- Joins a robot's roll drive to its wrist fork. Datum: the fork's flat rear face, on the roll axis; x points to the drive.
- Fork: face 168 x 126 mm, M8 threads at (±73, ±51), two 8 mm dowels at (±73, 0).
- Drive: a steel disc, 130 mm across, from x = 136 to 149, with eight M6 threads on a 116 circle, the first at 22.5°, and a 6 mm dowel at (58, 0). A fixed collar, 147 across, begins at x = 154; it has a 5 mm zero notch at the top of its rim.
- This part goes onto the drive first, then the fork onto it.
- Four leads, up to 6 mm, run along the axis. A split grommet for a 30 mm bore grips them at the fork.
- Peak: 550 N m bending, 195 N m twist.
- It swings with the arm, so mass counts. Splashes; liquid sealant closes the joints at both ends.
- 300 a year.

Bending governs. A tube 86 mm outside and 72 inside has a section modulus of 31,800 mm³, so 550 N m gives 17 MPa. A356 in the T6 condition carries that easily, and its lightness helps every joint behind it. Sand casting round one core forms tube and both flanges together.

The order of assembly shapes the ends. The M6 screws of the drive's flange are driven from the fork side, through eight 12 mm holes in the front flange. The M8 screws are driven from behind. Their axes lie √(73² + 51²) = 89 mm out, so they pass the rear flange's 73.5 mm radius.

The drive's disc enters a 130 mm recess, 13 mm deep, which centres it. At the fork one dowel has a round hole and the other a slot, so the pins' spacing cannot bind. A notch in the rear rim pairs with the collar's.

The part in build123d (millimetres):

```python
"""Forearm tube. x counts from the wrist centre, so the fork's rear face lies at x = 333. A4 is the roll axis."""

import math
from collections import namedtuple
from functools import cache
from build123d import *

FOREARM = 730
STOCK = 3  # on every cast face that is machined
PITCH = {3: 0.5, 4: 0.7, 5: 0.8, 6: 1, 8: 1.25, 10: 1.5, 12: 1.75, 20: 1.5, 40: 1.5}
CLEAR = {3: 3.4, 4: 4.5, 5: 5.5, 6: 6.6, 8: 9, 10: 11, 12: 13.5}
SLOT_ROOM = 0.5  # the fork's second dowel enters a slot, which points at the first and has this much room either way
CORD_DEPTH = 1.6
CORD_ROOM = 2.8
NOTCH, NOTCH_DEPTH = 5, 4  # width and depth of the zero notch; it and the collar's take one gauge plate at zero
Reducer = namedtuple("Reducer", "pilot depth flange thick nose_d nose output face pcd count screw ratio")
A4_REDUCER = Reducer(115, 32.5, 147, 11, 115, 22, 97, 25, 132, 12, 5, 50)


def way(side):
    return Vector(*[int(side[0] + "1") * (side[1] == axis) for axis in "XYZ"])


def point(side, level, u=0, v=0):
    return Vector({"X": (level, u, v), "Y": (u, level, v), "Z": (u, v, level)}[side[1]])


def seat(side, level, u=0, v=0):
    """The place of a part whose own z axis looks toward that side."""
    return Location(Plane(point(side, level, u, v), x_dir=point(side, 0, 1, 0), z_dir=way(side)))


def polar(radius, angle, at=(0, 0)):
    return at[0] + radius * math.cos(math.radians(angle)), at[1] + radius * math.sin(math.radians(angle))


def ring(pcd, count, start=0, at=(0, 0)):
    return [polar(pcd / 2, start + k * 360 / count, at) for k in range(count)]


def grid(us, vs):
    return [(u, v) for u in us for v in vs]


def box(u0, u1, v0, v1, radius=0):
    return [(u0, v0, radius), (u1, v0, radius), (u1, v1, radius), (u0, v1, radius)]


def bar(u, v, half_u, half_v):
    """An oblong with round ends."""
    return box(u - half_u, u + half_u, v - half_v, v + half_v, min(half_u, half_v))


def contour(corners, place):
    """The face inside corners (u, v, radius); a single corner is a circle. place turns (u, v) into a point."""
    if len(corners) == 1:
        u, v, radius = corners[0]
        return Face(Wire([Edge.make_circle(radius, Plane(place(u, v), x_dir=place(1, 0) - place(0, 0), z_dir=(place(1, 0) - place(0, 0)).cross(place(0, 1) - place(0, 0))))]))
    spots, turns, edges = [place(*c[:2]) for c in corners], [], []
    for k, (corner, spot) in enumerate(zip(corners, spots)):
        radius = corner[2] if len(corner) > 2 else 0
        back, ahead = (spots[k - 1] - spot).normalized(), (spots[(k + 1) % len(spots)] - spot).normalized()
        half = math.radians(back.get_angle(ahead)) / 2
        run = radius / math.tan(half)
        turns.append((spot + back * run, spot + (back + ahead).normalized() * (radius / math.sin(half) - radius), spot + ahead * run) if radius else (spot,))
    for turn, following in zip(turns, turns[1:] + turns[:1]):
        if len(turn) == 3:
            edges.append(Edge.make_three_point_arc(*turn))
        if (turn[-1] - following[0]).length > 1e-6:
            edges.append(Edge.make_line(turn[-1], following[0]))
    return Face(Wire(edges))


def outline(axis, level, corners):
    return contour(corners, lambda u, v: point("+" + axis, level, u, v))


def pad(axis, start, end, corners, draft=0, edge=0, mode=Mode.ADD):
    """Extrudes an outline from one level to another, with draft and a rounded far edge."""
    plane = Plane(seat("-+"[end > start] + axis, start))
    flat = [(*tuple(plane.to_local_coords(point("+" + axis, start, u, v)))[:2], *radius) for u, v, *radius in corners]
    clockwise = sum(a[0] * b[1] - a[1] * b[0] for a, b in zip(flat, flat[1:] + flat[:1])) < 0
    with BuildPart() as feature:
        extrude(contour(flat[::-1] if clockwise else flat, Vector), amount=abs(end - start), dir=(0, 0, 1), taper=draft)
        if edge:
            fillet(feature.faces().sort_by(Axis.Z)[-1].edges(), edge)
    add(plane * feature.part, mode=mode)


def spin(axis, profile, at=(0, 0), mode=Mode.ADD):
    """Revolves a profile of (r, level, radius) about a line along that axis."""
    sketch = contour(profile, lambda r, level: point("+" + axis, level, at[0] + r, at[1]))
    revolve(sketch, Axis(point("+" + axis, 0, *at), way("+" + axis)), mode=mode)


Facing = namedtuple("Facing", "side level bounds")
Pocket = namedtuple("Pocket", "side mouth floor bounds radius")
Bore = namedtuple("Bore", "side mouth floor d cored at lead", defaults=(0, (0, 0), 0.8))  # an H7 seat; without a lead-in, a plain recess
Drill = namedtuple("Drill", "side mouth floor d points kind", defaults=("through",))  # or "flat", "ream"
Slot = namedtuple("Slot", "side mouth floor d at centre")  # for a dowel; it points at the centre
Tap = namedtuple("Tap", "side mouth depth m points through", defaults=(False,))
SlantTap = namedtuple("SlantTap", "place depth m")
FaceGroove = namedtuple("FaceGroove", "side level bore")  # for an O-ring


def inward(side, level, depth):
    return level - depth * int(side[0] + "1")


def spot_face(side, level, d, cored=0, at=(0, 0)):
    return Bore(side, inward(side, level, -STOCK - 1), level, d, cored, at, 0)


def notch(side, level, *bounds):
    return Pocket(side, level, inward(side, level, NOTCH_DEPTH), bounds, NOTCH / 2)


def pin_hole(side, level, depth, d, *points):
    return Drill(side, level, inward(side, level, depth), d, list(points), "ream")


def pin_slot(side, level, depth, d, at, centre=(0, 0)):
    return Slot(side, level, inward(side, level, depth), d, at, centre)


def on_slot(f, out, across):
    """The point so far outward from the middle of a slot, and so far to its side."""
    heading = math.degrees(math.atan2(f.at[1] - f.centre[1], f.at[0] - f.centre[0]))
    return polar(across, heading + 90, polar(out, heading, f.at))


def cutters(f):
    """The solids that one machined feature takes away."""
    if isinstance(f, Facing):
        return [Solid.extrude(outline(f.side[1], f.level, box(*f.bounds)), way(f.side) * (STOCK + 2))]
    if isinstance(f, Pocket):
        return [Solid.extrude(outline(f.side[1], f.floor, box(*f.bounds, f.radius)), way(f.side) * abs(f.mouth - f.floor))]
    if isinstance(f, Slot):
        r = f.d / 2
        corners = [(*on_slot(f, out, across), r) for out, across, _ in bar(0, 0, r + SLOT_ROOM, r)]
        return [Solid.extrude(outline(f.side[1], f.floor, corners), way(f.side) * abs(f.mouth - f.floor))]
    if isinstance(f, SlantTap):
        return [f.place * cutters(Tap("+Z", 0, f.depth, f.m, [(0, 0)]))[0]]
    if isinstance(f, FaceGroove):
        return [seat(f.side, f.level) * Solid.revolve(contour(box(f.bore / 2, f.bore / 2 + CORD_ROOM, -CORD_DEPTH, 0), lambda r, z: Vector(r, 0, z)), 360, Axis.Z)]
    if isinstance(f, Bore):
        r, depth = f.d / 2, abs(f.mouth - f.floor)
        profile, places = [(r, -depth), (r, -f.lead), (r + f.lead, 0)] if f.lead else [(r, -depth), (r, 0)], [f.at]
    elif isinstance(f, Drill):
        profile, places = [(f.d / 2, -abs(f.mouth - f.floor)), (f.d / 2, 0)], f.points
    else:
        run_out = [] if f.through else [(tap_drill(f.m) / 2, -f.depth - 3 * PITCH[f.m]), (tap_drill(f.m) / 2, -f.depth)]
        profile, places = [*run_out, (f.m / 2, -f.depth), (f.m / 2, 0)], f.points
    hole = Solid.revolve(contour([(0, profile[0][1]), *profile, (0, 0)], lambda r, z: Vector(r, 0, z)), 360, Axis.Z)
    return [seat(f.side, f.mouth, u, v) * hole for u, v in places]


def machine(features):
    """Cuts the faces and bores, and then the holes, from the part that is being built."""
    for kinds in ((Facing, Pocket), (Bore, FaceGroove), (Drill, Slot), (Tap, SlantTap)):
        if solids := [solid for f in features if isinstance(f, kinds) for solid in cutters(f)]:
            add(solids, mode=Mode.SUBTRACT)


def tap_drill(m):
    return round(m - PITCH[m] + 0.01, 1)


A4_SEAT = -207
A4_BOSS_R = A4_REDUCER.flange / 2
FORK_BUTT = 345
FOREARM_TUBE_R, FOREARM_TUBE_WALL = 43, 7
BUTT_JOINT, BUTT = FORK_BUTT - 12, box(-84, 84, -63, 63, 8)  # the tube is a casting of its own, so that a driver reaches its flange before the fork goes on
BUTT_HOLES, BUTT_DOWELS, BUTT_LAND, GRIP_BORE = grid((-73, 73), (-51, 51)), grid((-73, 73), (0,)), FORK_BUTT - 3, 30
A4_ORIGIN = FOREARM + A4_SEAT  # the A4 reducer's seat, from the wrist centre
ADAPTER_DISC = 41
ADAPTER_FACE = 54
ADAPTER_D = 130
FOREARM_END, FOREARM_SEAT = A4_ORIGIN - ADAPTER_DISC, A4_ORIGIN - ADAPTER_FACE
FOREARM_WEB = FOREARM_SEAT - 10
FOREARM_HOLES, FOREARM_DOWEL = ring(116, 8, 22.5), (58, 0)


@cache
def forearm_tube_skin():
    r, face = FOREARM_TUBE_R, FOREARM_WEB - 6
    with BuildPart() as skin:
        pad("X", BUTT_JOINT - STOCK, FORK_BUTT, BUTT, 0, 3)
        spin("X", [(0, FORK_BUTT - 2), (r + 8, FORK_BUTT - 2), (r + 7, FORK_BUTT + 0.3), (r, FORK_BUTT + 0.6, 5), (r, face - 10, 10), (r + 8, face, 2), (A4_BOSS_R, face, 2),
                   (A4_BOSS_R, FOREARM_END + STOCK), (0, FOREARM_END + STOCK)])
    return skin.part


@cache
def forearm_tube_room():
    r, grip, pilot = FOREARM_TUBE_R - FOREARM_TUBE_WALL, GRIP_BORE / 2 - STOCK, ADAPTER_D / 2 - STOCK
    with BuildPart() as room:
        spin("X", [(0, BUTT_JOINT - 8), (grip, BUTT_JOINT - 8), (grip, BUTT_JOINT + 8), (r, BUTT_JOINT + 8, 5), (r, FOREARM_SEAT + STOCK), (pilot, FOREARM_SEAT + STOCK), (pilot, FOREARM_END + 8), (0, FOREARM_END + 8)])
    return room.part


FOREARM_TUBE_CUTS = [
    Facing("-X", BUTT_JOINT, (-86, 86, -65, 65)),
    Bore("-X", BUTT_JOINT, BUTT_JOINT + 9, GRIP_BORE, GRIP_BORE - 2 * STOCK),
    Drill("-X", BUTT_JOINT, FORK_BUTT, CLEAR[8], BUTT_HOLES),
    pin_hole("-X", BUTT_JOINT, FORK_BUTT - BUTT_JOINT, 8, BUTT_DOWELS[0]),
    pin_slot("-X", BUTT_JOINT, FORK_BUTT + 1 - BUTT_JOINT, 8, BUTT_DOWELS[1]),
    Drill("-X", BUTT_JOINT, FORK_BUTT + 1, 12, FOREARM_HOLES, "flat"),  # let the screws of the flange and their driver through
    Drill("-X", FOREARM_WEB - 7, FOREARM_WEB, 12, FOREARM_HOLES, "flat"),
    spot_face("+X", FOREARM_END, A4_REDUCER.flange + 4, ADAPTER_D - 2 * STOCK),
    Bore("+X", FOREARM_END, FOREARM_SEAT, ADAPTER_D, 70),
    notch("+X", FOREARM_END, -NOTCH / 2, NOTCH / 2, A4_BOSS_R - 5, A4_BOSS_R + 7),
    Drill("+X", FOREARM_SEAT, FOREARM_WEB, CLEAR[6], FOREARM_HOLES),
    pin_hole("+X", FOREARM_SEAT, 9, 6, FOREARM_DOWEL),
    Drill("+X", FORK_BUTT, BUTT_LAND, 14, BUTT_HOLES, "flat"),
]

with BuildPart() as tube:
    add(forearm_tube_skin())
    add(forearm_tube_room(), mode=Mode.SUBTRACT)
    machine(FOREARM_TUBE_CUTS)

result = tube.part
```
